The operating handle of our outdoor switch folds into a shallow pocket. This part is its middle link, between the socket on the spindle and the grip.

- **Socket:** a 7.9 mm pin, in a fork 15.6 mm wide. The fork's floor is 10 mm from the pin and acts as the link's stop.
- **Grip:** a second 7.9 mm pin, parallel to the first and 160 mm away. The grip is a channel, 15.6 mm wide inside, that folds back over the link. Its web starts 4 mm from its pin and lies 11.75 to 13.75 mm to one side.
- **Stop:** when the grip has unfolded by 180°, in line with the link, the link must hold it there.
- **Load:** 300 N, parallel to the pins and 90 mm beyond the second one.
- **Room:** 180 mm from the first pin to the pocket's end.

Expect damp, gloves and long idle periods. The yearly number is 600.

Both neighbours are slots 15.6 mm wide, so the link is a flat profile, cut from thicker plate and milled to 15 mm, because rolled plate can be over size by more than the 0.6 mm of play. That leaves 0.3 mm on each side. The outline is 20 mm wide with round ends, so it turns about the first pin and comes to rest on the fork's floor, 10 mm away. The far end reaches 170 mm, inside the 180 available.

The hand's force bends the link across its thickness, and the weakest place is beside the first pin, where 12 mm of width is left. Even if all the moment reaches it, the stress is 300 x 250 / 450 = 167 MPa. S355 yields at 355.

A heel on one edge stops the grip. Its end face stands 4 mm beyond the second pin and reaches 15 mm from the centre line, so the end of the grip's web butts squarely against it. A ramp leads from the heel back to the straight edge.

The two holes are reamed to 8 mm, to keep shake out of the handle. The pins have 0.1 mm of play in them, of which the plating takes about 0.02 mm, so they still turn. Zinc plating guards against damp.

CAD program (build123d, mm):

```python
"""Handle arm."""

from math import dist
from build123d import *

SMALL_PIN = 8
HANDLE_L = 160
PLANES = {"x": Plane.YZ, "y": Plane.XZ, "z": Plane.XY}
X, Y, Z = Vector(1, 0, 0), Vector(0, 1, 0), Vector(0, 0, 1)
WAYS = {"x": X, "y": Y, "z": Z}


def boss(sketch, along, start, end, mode=Mode.ADD):
    """Extrudes a sketch along an axis. It is drawn in (y, z) for x, (x, z) for y and (x, y) for z."""
    extrude(Pos(WAYS[along] * min(start, end)) * (PLANES[along] * sketch), amount=abs(end - start), dir=WAYS[along], mode=mode)


def cut(sketch, along, start, end):
    boss(sketch, along, start, end, Mode.SUBTRACT)


def rounds(diameter, *centres):
    with BuildSketch() as sketch:
        with Locations(*(centres or [(0, 0)])):
            Circle(diameter / 2)
    return sketch.sketch


def slot(start, end, width):
    with BuildSketch() as sketch:
        SlotCenterPoint(((start[0] + end[0]) / 2, (start[1] + end[1]) / 2), end, width)
    return sketch.sketch


def outline(*corners):
    """A polygon; a third number rounds that corner."""
    with BuildSketch() as sketch:
        Polygon(*(corner[:2] for corner in corners), align=None)
        for radius in sorted({corner[2] for corner in corners if len(corner) == 3}):
            spots = [corner[:2] for corner in corners if corner[2:] == (radius,)]
            fillet([vertex for vertex in sketch.vertices() if any(dist((vertex.X, vertex.Y), spot) < 0.001 for spot in spots)], radius)
    return sketch.sketch


HANDLE_W = 20
HANDLE_T = 15

half, heel, heel_l, ramp_l, heel_h, root = HANDLE_T / 2, -HANDLE_L - 4, 14, 15, 15, 5  # the heel stops the unfolded grip
with BuildPart() as piece:
    boss(slot((0, 0), (-HANDLE_L, 0), HANDLE_W), "y", -half, half)
    boss(outline((heel, -root), (heel, -heel_h), (heel + heel_l, -heel_h), (heel + heel_l + ramp_l, -root)), "y", -half, half)
    cut(rounds(SMALL_PIN, (0, 0), (-HANDLE_L, 0)), "y", -half, half)

result = piece.part
```
